A pool robot keeps its battery and motors in a dry box, and this part seals the lid.

The box's top face has a groove 3.8 wide at its mouth, 3.6 at its floor and 2.3 deep. Its centreline is a rectangle of 223.2 × 100.2 with corners of R7.6. The lid is flat there and closes face to face, under ten screws outside the groove.

It must:
- keep out water at 0.3 bar, and hold 0.3 bar from inside;
- work from 0 to 60 °C in chlorinated water;
- go in by hand without twisting, and seal again after the lid has been opened.

We need 20,000 a year.

A round section is the safest choice: it seals the same if it rolls a little in the groove. At 3 mm, the closed lid squeezes it by 0.7 mm, or 23%. That is enough to follow moulded faces. The cord's 7.1 mm² fill about 83% of the groove, so there is room for the squeezed rubber and the lid can close fully.

I mould it as an endless ring, to the groove's own rectangle with its R7.6 corners. A cord cut to length would have a joint, the likeliest place for a leak, and would pull out of the corners while the lid goes on.

Silicone stays soft over the whole temperature range and recovers well when the lid is reopened. The flash is placed on the flanks, away from the faces that seal.

The model, in FreeCAD:

```python
"""Lid gasket. A round silicone cord, moulded endless; z = 0 is its middle."""

import math

import FreeCAD as App
import Part
from FreeCAD import Vector

BOX_HALF = 111.0
BOX_Y = (-31.0, 68.0)
BOX_CORNER = 7.0
GASKET_D = 3.0
GASKET_OUT = 0.6


def rounded(xs, ys, z, r):
    """A level rectangle with round corners."""
    (x0, x1), (y0, y1) = sorted(xs), sorted(ys)
    m = r * (1 - math.sqrt(0.5))
    return Part.Wire([
        Part.makeLine(Vector(x0 + r, y0, z), Vector(x1 - r, y0, z)),
        Part.Arc(Vector(x1 - r, y0, z), Vector(x1 - m, y0 + m, z), Vector(x1, y0 + r, z)).toShape(),
        Part.makeLine(Vector(x1, y0 + r, z), Vector(x1, y1 - r, z)),
        Part.Arc(Vector(x1, y1 - r, z), Vector(x1 - m, y1 - m, z), Vector(x1 - r, y1, z)).toShape(),
        Part.makeLine(Vector(x1 - r, y1, z), Vector(x0 + r, y1, z)),
        Part.Arc(Vector(x0 + r, y1, z), Vector(x0 + m, y1 - m, z), Vector(x0, y1 - r, z)).toShape(),
        Part.makeLine(Vector(x0, y1 - r, z), Vector(x0, y0 + r, z)),
        Part.Arc(Vector(x0, y0 + r, z), Vector(x0 + m, y0 + m, z), Vector(x0 + r, y0, z)).toShape(),
    ])


path = rounded((-BOX_HALF - GASKET_OUT, BOX_HALF + GASKET_OUT), (BOX_Y[0] - GASKET_OUT, BOX_Y[1] + GASKET_OUT), 0, BOX_CORNER + GASKET_OUT)
start = Vector(-BOX_HALF + BOX_CORNER, BOX_Y[0] - GASKET_OUT, 0)
profile = Part.Wire(Part.makeCircle(GASKET_D / 2, start, Vector(1, 0, 0)))
gasket = path.makePipeShell([profile], True, False)

result = gasket
Part.show(result)
```
